Cables cross a robot's turntable in a low round room. Design its wall. Heights are from the turntable's top, angles from the right, counter-clockwise.

- Inside, a gear cover reaches out to radius 211 mm. Outside, a cheek's flat face stands 247 mm left of the axis.
- Lid: 2 mm sheet, 494 mm across, with six holes for M5 on radius 241 mm, at 10°, 65°, 115°, 160°, 235° and 315°.
- A 29 mm cable bundle rises on the axis from a tube that ends 38 mm up. It bends level at 38 mm centre-line radius, and leaves at 188° with its centre 48 mm up.
- A stop on the swinging arm, 50 to 112 mm left of the axis, dips to 73 mm where it crosses the front.
- Two steel cheeks cross the front and are joined to the wall. They carry a peak of 4,400 N m.
- Chips and mist; 150 a year.

The cable bundle settles the height. The tube's end, the bend and half the bundle add up to 38 + 38 + 14.5 = 90.5 mm, so the wall is 93 mm high.

It is S355, because turntable and cheeks are welded to it. A strip is laser-cut with its windows, rolled to 492 mm outside and closed with one seam at the back. That diameter leaves 1 mm to the flat cheek. A weld outside has no room there, so beside the cheek the wall is welded to the turntable from inside only. A rolled ring is easily 1 mm out, so it is trued after its seam is welded, and gauged at 180° before it is tacked down. The 10 mm thickness lets the lid's M5 threads stand in the top edge with 2.5 mm on either side.

At 188° a window 44 mm wide and 38 mm high lets the 29 mm bundle through. At 249° a notch 84 mm wide is open at the top. Its floor is 69 mm up, so the arm's stop passes 4 mm above it. The notch leaves 84 x 24 mm open to chips and mist, so the cables' jackets must bear both. There is also an M12 hole in the side for a screw plug.

CAD program (OpenSCAD, mm):

```openscad
// Ring wall. The turntable's top, from which the brief counts heights, is at z = 385.

$fn = 96;

EPS = 0.01;
PITCH = 0.8;  // M5
CLIP_WALL = 3;
LEAD_POST_L = 30;
LEAD_CLIP = [30, 15, 6];

function polar(radius, angle) = [radius * cos(angle), radius * sin(angle)];

DRUM_T = 10;
SEAM_GAP = 1.5;
TABLE_Z = 360;
TABLE_T = 25;
TABLE_TOP = TABLE_Z + TABLE_T;

WALL_D = 492;
WALL_T = 10;
WALL_TOP = 478;
WALL_SEAM = 90;
WALL_SCREWS = [for (a = [-45, 10, 65, 115, 160, 235]) polar((WALL_D - WALL_T) / 2, a)];

PLUG_ANGLE = 216;
PLUG_Z = 435;
HARNESS_ANGLE = 188;
HARNESS_Z = TABLE_TOP + LEAD_POST_L + CLIP_WALL + LEAD_CLIP[0] / 2;
HARNESS_HOLE = 38;
WALL_WINDOWS = [
    [HARNESS_ANGLE, HARNESS_HOLE + 6, HARNESS_Z - HARNESS_HOLE / 2, HARNESS_Z + HARNESS_HOLE / 2],
    [249, 84, 454, WALL_TOP + 1]  // lets the stop bar pass
];

// A piece of a ring that starts at an angle and runs counterclockwise over an arc.
module ring_sector(inside, outside, bottom, top, start, arc) {
    rotate([0, 0, start])
        rotate_extrude(angle = arc)
            translate([inside / 2, bottom])
                square([(outside - inside) / 2, top - bottom]);
}

// A hole that goes down from the origin.
module drill(diameter, depth) {
    translate([0, 0, -depth])
        cylinder(d = diameter, h = depth + EPS);
}

// A blind thread with its deeper core hole.
module tap(size, depth) {
    drill(size, depth);
    drill(size - PITCH, depth + 2 * PITCH);
}

module rolled_shell(outside, thick, bottom, top, seam) {
    gap = 2 * SEAM_GAP / outside * 180 / PI;
    ring_sector(outside - 2 * thick, outside, bottom, top, seam + gap / 2, 360 - gap, $fn = 720);
}

// A window that is cut in the flat, and so has radial sides.
module shell_window(outside, angle, wide, bottom, top) {
    arc = 2 * asin(wide / (outside - 2 * DRUM_T));
    ring_sector(outside / 2, outside + 2, bottom, top, angle - arc / 2, arc);
}

difference() {
    rolled_shell(WALL_D, WALL_T, TABLE_TOP, WALL_TOP, WALL_SEAM);

    for (w = WALL_WINDOWS)
        shell_window(WALL_D, w[0], w[1], w[2], w[3]);

    for (p = WALL_SCREWS)
        translate([p[0], p[1], WALL_TOP])
            tap(5, 12);

    rotate([0, 0, PLUG_ANGLE])
        translate([WALL_D / 2, 0, PLUG_Z])
            rotate([90, 0, 90])
                drill(12, WALL_T + 1);
}
```
